A small battery keeps a lifter's alarm alive when the mains fails. It stands on the floor of a steel box that swings, and is sometimes bumped. This part must hold it in every direction.

- Battery: 97 mm long, 43 mm wide, 52 mm high, 0.57 kg. Two terminals stand on its top, 38.5 mm either side of the middle along its length and 15 mm to one side of its centre line. They must stay clear.
- Floor: two M4 studs, 8 mm long from the floor's underside, 70 mm apart across the battery's width and centred on it.
- A foam pad, 6 mm thick when free, goes on top of the battery.
- Load: bumps of five times the battery's weight, about 28 N.
- The battery is changed every few years, from above.
- 200 a year.

The battery can slide, tip or jump, so the strap has to reach down all four sides. I cut a cross from 1.5 mm DC01 sheet and bend it into a hat. With 28 N to hold, the thickness is set by handling rather than stress.

The main band is 25 mm wide. It crosses the battery, runs down both long sides with 0.5 mm to spare, and ends in two 18 mm feet with 4.5 mm holes for the studs. Two nuts free it from above.

Two arms 16 mm wide run along the top and turn down 16 mm over the ends, again with 0.5 mm to spare. They stop the battery from sliding lengthways and pass more than 6 mm from the terminals.

The top stands 4 mm above the battery. That squeezes the foam by 2 mm, which takes up differences in height and stops rattling. Zinc plating protects the cut edges.

The model, in OpenSCAD:

```openscad
// Battery strap. A hat section over the alarm battery, with a tab down each of its ends

$fn = 96;

SHEET = 1.5;
BEND_R = 2;
CLEAR_M4 = 4.5;
BATTERY = [97, 43, 52];
STRAP_W = 25;
STRAP_FOOT = 18;
STRAP_STUDS = 70;
STRAP_ARM = 16;
STRAP_TAB = 16;
FOAM_GAP = 4;

STRAP_SPAN = BATTERY[1] + 2 * SHEET + 1;
STRAP_REACH = BATTERY[0] + 2 * SHEET + 1;
STRAP_H = BATTERY[2] + FOAM_GAP + SHEET;

eps = 0.01;

module rounded_rectangle(width, height, radius) {
    offset(r = radius)
        square([width - 2 * radius, height - 2 * radius], center = true);
}

// A bent U that hangs from the origin; radius is the inside one.
module channel_section(width, height, wall, radius) {
    translate([0, -height])
        difference() {
            rounded_rectangle(width, 2 * height, radius + wall);
            rounded_rectangle(width - 2 * wall, 2 * (height - wall), radius);
            translate([-width / 2 - eps, -height - eps])
                square([width + 2 * eps, height + eps]);
        }
}

// One foot, with the bend up into its leg.
module foot_section() {
    intersection() {
        translate([STRAP_SPAN / 2 + STRAP_FOOT, STRAP_H / 2])
            difference() {
                rounded_rectangle(2 * (STRAP_FOOT + SHEET), STRAP_H, BEND_R + SHEET);
                rounded_rectangle(2 * STRAP_FOOT, STRAP_H - 2 * SHEET, BEND_R);
            }
        square([STRAP_SPAN / 2 + STRAP_FOOT, 2 * (BEND_R + SHEET)]);
    }
}

module hat_section() {
    translate([0, STRAP_H])
        channel_section(STRAP_SPAN, STRAP_H - BEND_R - SHEET, SHEET, BEND_R);
    foot_section();
    mirror([1, 0]) foot_section();
}

difference() {
    union() {
        rotate([90, 0, 90])
            linear_extrude(height = STRAP_W, center = true)
                hat_section();
        translate([0, 0, STRAP_H])
            rotate([90, 0, 0])
                linear_extrude(height = STRAP_ARM, center = true)
                    channel_section(STRAP_REACH, STRAP_TAB, SHEET, BEND_R);
    }
    for (y = [-STRAP_STUDS / 2, STRAP_STUDS / 2])
        translate([0, y, -eps])
            cylinder(h = SHEET + 2 * eps, r = CLEAR_M4 / 2);
}
```
